This piece joins a hot valve to the tube that carries it. All depths run back from the valve's mounting face.

The valve is 31.75 mm across. Its skirt, 19.0 mm, reaches 7.5 back. Two M2.5 screws, opposite each other on a 26.6 mm circle, come through the valve and end 7.3 back. Fitters want a choice of angles for the valve.

A 304 tube, 15.875 outside and 13 inside, arrives from behind and ends at 10.5. A 12.5 mm drive shaft turns in it. Its collar, 15 × 1.2 mm, lies at 7.8 to 9.0 and must not escape down the tube.

A 3.175 mm stop pin lies radially at 3.8, its tip 9.3 mm from the axis, in a slot through the valve's skirt. It swings 18 degrees to either side of a line square to that through the two screws. The user should see it, but it must not be able to slide out.

It works in an oven at 225 °C, under 1.4 N m of twist and 4.3 N m of bending at the tube joint. 1,500 a year.

Heat and a permanent joint to a 304 tube point to the same steel, turned from both sides and welded to the tube.

The bores step down from the front. A 19.05 mm recess, 7.8 deep, centres the valve's skirt. A 15.5 mm pocket down to 9.3 gives the shaft's collar room to float. A 13 mm shoulder then stops both the collar and the tube, which enters a 15.925 mm socket 4.5 long.

At the socket's end stands a lip 1 mm long and 0.84 thick. Being thin, it melts together with the 1.4 mm tube wall, and its edge becomes a round bead. The tube beside it bends with only 20 MPa.

The flange is 31.75 × 10 mm, which gives the screws 7.3 mm of thread, or 3.8 in the one hole under the window. Eight M2.5 holes let the valve be set in 45 degree steps. A window 7 mm wide shows the pin in one of these settings; in most others it stays hidden. The window is 3.5 deep, while the pin reaches 5.4, so the pin cannot pass.

CAD program (FreeCAD, mm):

```python
"""Standoff flange."""

import FreeCAD as App
import Part
from FreeCAD import Vector

M2_5 = 2.5
EDGE = 0.3  # lead-in and broken edge
TUBE_D = 15.875
TUBE_BORE = 13
VALVE_D, FLANGE_T, HUB_D, HUB_L, LIP_D, LIP_L = 31.75, 10, 20.6, 4, 17.6, 1
FLANGE_HOLES = 8
LIP_BEAD = 0.5  # the weld melts the lip's edge into a round bead
VALVE_SCREW_R = 13.3
TUBE_STOP, RECESS_D, RECESS_DEPTH, POCKET_D, POCKET_DEPTH = 10.5, 19.05, 7.8, 15.5, 9.3
SIGHT_W, SIGHT_DEPTH = 7, 3.5  # window on the stop pin, too shallow for the pin to leave by
FLANGE_L = FLANGE_T + HUB_L + LIP_L
FLANGE = (
    [(LIP_D, -FLANGE_L), (LIP_D, -FLANGE_T - HUB_L), (HUB_D, -FLANGE_T - HUB_L, 0.2), (HUB_D, -FLANGE_T),
     (VALVE_D, -FLANGE_T, 0.2), (VALVE_D, 0, 0.2)],
    [(TUBE_D + 0.05, -FLANGE_L, 0.2), (TUBE_D + 0.05, -TUBE_STOP), (TUBE_BORE, -TUBE_STOP), (TUBE_BORE, -POCKET_DEPTH, 0.2), (POCKET_D, -POCKET_DEPTH),
     (POCKET_D, -RECESS_DEPTH, EDGE), (RECESS_D, -RECESS_DEPTH), (RECESS_D, 0, EDGE)])


def chamfered(outside, inside):
    """Both contours as one loop of points in the XZ plane, with their chamfers cut."""
    loop = [*outside, *inside[::-1]]
    spots = [Vector(corner[0] / 2, 0, corner[1]) for corner in loop]
    cut = []
    for k, (corner, spot) in enumerate(zip(loop, spots)):
        beside = (spots[k - 1], spots[(k + 1) % len(loop)])
        cut += [spot + (other - spot).normalize() * corner[2] for other in beside] if len(corner) > 2 else [spot]
    return cut


def half_section(outside, inside):
    points = chamfered(outside, inside)
    return Part.Face(Part.makePolygon(points + points[:1]))


flange = half_section(*FLANGE).revolve(Vector(0, 0, 0), Vector(0, 0, 1), 360)
bottom_edges = [e for e in flange.Edges if abs(e.CenterOfMass.z + FLANGE_L) < 1e-4]
flange = flange.makeFillet(LIP_BEAD, [max(bottom_edges, key=lambda e: e.Length)])

hole = Part.makeCylinder(M2_5 / 2, FLANGE_L, Vector(VALVE_SCREW_R, 0, -FLANGE_L))
for k in range(FLANGE_HOLES):
    flange = flange.cut(hole.rotated(Vector(0, 0, 0), Vector(0, 0, 1), k * 360 / FLANGE_HOLES))

flange = flange.cut(Part.makeBox(VALVE_D, SIGHT_W, SIGHT_DEPTH, Vector(-VALVE_D, -SIGHT_W / 2, -SIGHT_DEPTH)))

result = flange
Part.show(result)
```
